Round the mouth of a freezer cabinet, 1,025 x 1,525 mm outside, a frame joins the 25 °C steel shell to the -80 °C liner; its right upright, 2,000 a year, meets the top and bottom lengths at 45 degrees. Measured inward from the cabinet's side, the shell offers a bonding face up to 20 mm, the gasket's body lands between 17 and 53 mm with 75 N per metre, a warm 6.35 mm tube runs behind it at 35 mm against ice, and the liner's 0.8 mm edge covers 115 to 130 mm. Inner doors close on that edge and, at the far side, have tabs 20 mm in front of it; the shut outer door stands 17 mm in front of the landing, and 2.9 mm tapping screws for the inner hinges enter at 122 mm, 68 and 106 mm above and below five door centres, 253 mm apart about mid-height.

Metal here would carry cold straight to the seal. Over the 95 mm from shell edge to liner edge, 2.5 mm of PVC passes 0.17 x 0.0025 x 105 / 0.095 = 0.5 W per metre; 0.8 mm stainless would pass about 13 W.

The section is the same all along, so it is extruded, then mitred at both ends.

The landing is flat from 15 to 88 mm, so the gasket's whole body lies on it. Its back is flat too, so the warm tube touches it and heats the face through 2.5 mm of plastic.

Then the section steps back by 10 mm. Without the step the inner doors' tabs would stand 20.8 mm in front of the landing and hit the outer door at 17 mm.

The outer lip overlaps the shell by 13 mm and the inner one the liner's edge by 12 mm, for bonding. Twenty 2.2 mm holes take the hinge screws.

The model, in build123d:

```python
"""Frame right."""

from build123d import *

UP = (0, 0, 1)
RIGHT = (1, 0, 0)
FRONT = (0, -1, 0)
BACK = (0, 1, 0)
CUT = Mode.SUBTRACT


def at(x, y, z, way=UP):
    """A place whose z axis points the given way."""
    return Location(Plane((x, y, z), BACK if way[0] else RIGHT, way))


WIDTH = 1025
HEIGHT = 1525
SILL = 425
SIDE = WIDTH / 2
MID = SILL + HEIGHT / 2
FRAME_T = 2.5
STEP = 10
FRAME_SECTION = [(7, 1), (14, 1), (15, 0), (88, 0), (95, STEP), (127, STEP), (127, STEP + FRAME_T), (93.7, STEP + FRAME_T), (86.7, FRAME_T), (7, FRAME_T)]
MOUTH_AT = at(0, 0, MID, BACK)
ROOM_H = 1265
LINER_T = 0.8
TRIM_Y = STEP - LINER_T
PITCH = ROOM_H / 5
LEVELS = [MID + k * PITCH for k in range(-2, 3)]
BUTT_X = 382
BUTT_T = 1.2
BUTT_HOLES = [(8.5, -19), (8.5, 19)]
BUTTS = [z + s * 87 for z in LEVELS for s in (-1, 1)]
BUTT_SCREWS = [at(BUTT_X + x, TRIM_Y - BUTT_T, z + dz, FRONT) for z in BUTTS for x, dz in BUTT_HOLES]


def drill(own, places, d, reach=8):
    """Holes under fasteners that are placed in the product, in a piece that stands at own."""
    with Locations(*[own.inverse() * place for place in places]):
        Cylinder(d / 2, 2 * reach, mode=CUT)


def outline(corners):
    """A face from (x, y) or (x, y, corner radius)."""
    turning = sum(a[0] * b[1] - a[1] * b[0] for a, b in zip(corners, corners[1:] + corners[:1]))
    with BuildSketch() as s:
        Polygon(*[c[:2] for c in (corners if turning > 0 else corners[::-1])], align=None)
        for x, y, radius in (c for c in corners if len(c) == 3):
            fillet(s.vertices().sort_by_distance((x, y, 0))[0], radius)
    return s.face()


def mitred(section, length, hollows=()):
    """A profile along x, mitred for a frame whose outer edge is y = 0."""
    with BuildPart() as p:
        extrude(Plane.YZ * outline(section), length / 2, both=True)
        for hollow in hollows:
            extrude(Plane.YZ * outline(hollow), length / 2, both=True, mode=CUT)
        extrude(outline([(-length / 2, 0), (length / 2, 0), (0, length / 2)]), 30, both=True, mode=Mode.INTERSECT)
    return p.part


def make_frame_left():
    return mitred(FRAME_SECTION, HEIGHT)


FRAME_RIGHT_AT = MOUTH_AT * Rot(0, 0, 90) * Pos(0, -SIDE)

with BuildPart() as p:
    add(make_frame_left())
    drill(FRAME_RIGHT_AT, BUTT_SCREWS, 2.2)

result = p.part
```
